This part carries the faceplate of a welding table and hands the welding current from it to two sliding brushes. Heights count from the top of the insulating disc it stands on.

- Insulating disc: 150 mm across, to centre on. Six M12 screws on a 100 mm circle come from above and run into the drive below. Their 15 mm insulating sleeves end at the faceplate's underside; from there down the screws are bare, and the hub may not touch them.
- The drive's case, 189 mm across, reaches up to -21 mm, and its screw heads, within 183 mm, up to -13 mm. A steel deck lies at -42 mm. Neither may be touched.
- Brushes: copper-graphite, ground for a 218 mm ring, bearing from -38 to -13 mm.
- Faceplate: underside at +21 mm, with a 70 mm centre hole.
- 350 A at half duty; up to 70° a second; 250 kg of work, also with the table tilted.
- Dust, no oil on the track. 60 a year.

The brushes run lower than the top of the drive, so the hub has to reach down round it like a bell. I turn it from C45: carrier and brush track then come from one piece and run true to each other.

The skirt is 218 mm outside and 196 mm inside, which leaves 3.5 mm of air round the case. It ends at -39 mm, 1 mm below the brushes and 3 mm above the deck. Those gaps are the insulation, so dust must be kept out of them.

The body above the insulating disc is 21 mm thick. A 3 mm recess centres it on the disc, and a 5 mm spigot centres the faceplate. The six holes are 15.5 mm, which leaves 1.75 mm of air round the bare screws; that air is insulation too.

Bare steel would rust under the brushes, and oil would spoil the contact. Nickel plating avoids both.

The part in FreeCAD (millimetres):

```python
"""Table hub. z = 0 bears on the insulator; the return brushes run on its skirt."""

import math
import FreeCAD as App
import Part
from FreeCAD import Vector

SLIP = 0.04
LEAD_IN = 0.5
REGISTER, SKIM = 3, 1  # depth of an output's pilot recess; of a spot face on welded plate
RV_80N = dict(hub=140, high=40, out=(100, 6, 12))
INSULATION = 3
WORK_OUTPUT = dict(RV_80N, hub=150, high=RV_80N["high"] + INSULATION)
INPUT_ROOM = 50
L_ARM_Z = (487, 685)
HUB = (218, 196, 688, 748)
FACEPLATE_HOLE = 70
SLEEVE_HOLE = 15.5


def ring(pcd, count, start=None):
    """Points on a bolt circle, straddling the x axis unless a start angle is given."""
    start = 180 / count if start is None else start
    return [(pcd / 2 * math.cos(a), pcd / 2 * math.sin(a)) for a in (math.radians(start + 360 * k / count) for k in range(count))]


def turned(profile, broken=()):
    """A solid of revolution about z through (radius, z) points; the corners listed in broken get a lead-in chamfer."""
    corners = [Vector(x, 0, z) for x, z in profile]
    points = []
    for k, corner in enumerate(corners):
        if k in broken:
            for other in (corners[k - 1], corners[(k + 1) % len(corners)]):
                along = other - corner
                points.append(corner + along * (LEAD_IN / along.Length))
        else:
            points.append(corner)
    half = Part.Face(Part.makePolygon(points + points[:1]))
    return half.revolve(Vector(0, 0, 0), Vector(0, 0, 1), 360)


# the hub stands on the register's raised face, so its depth sets the step below z = 0
REGISTER_STEP = REGISTER
output, register = L_ARM_Z[1] - SKIM + WORK_OUTPUT["high"], WORK_OUTPUT["hub"] / 2
r, skirt, low, top, bore, pilot = HUB[0] / 2, HUB[1] / 2, HUB[2] - output, HUB[3] - output, INPUT_ROOM / 2, (FACEPLATE_HOLE - SLIP) / 2
hub = turned([(bore, 0), (register, 0), (register, -REGISTER_STEP), (skirt, -REGISTER_STEP), (skirt, low), (r, low), (r, top), (pilot, top), (pilot, top + 5), (bore, top + 5)], (2, 5, 6, 8))
holes = [Part.makeCylinder(SLEEVE_HOLE / 2, top, Vector(x, y, 0)) for x, y in ring(*RV_80N["out"][:2])]

result = hub.cut(holes)
Part.show(result)
```
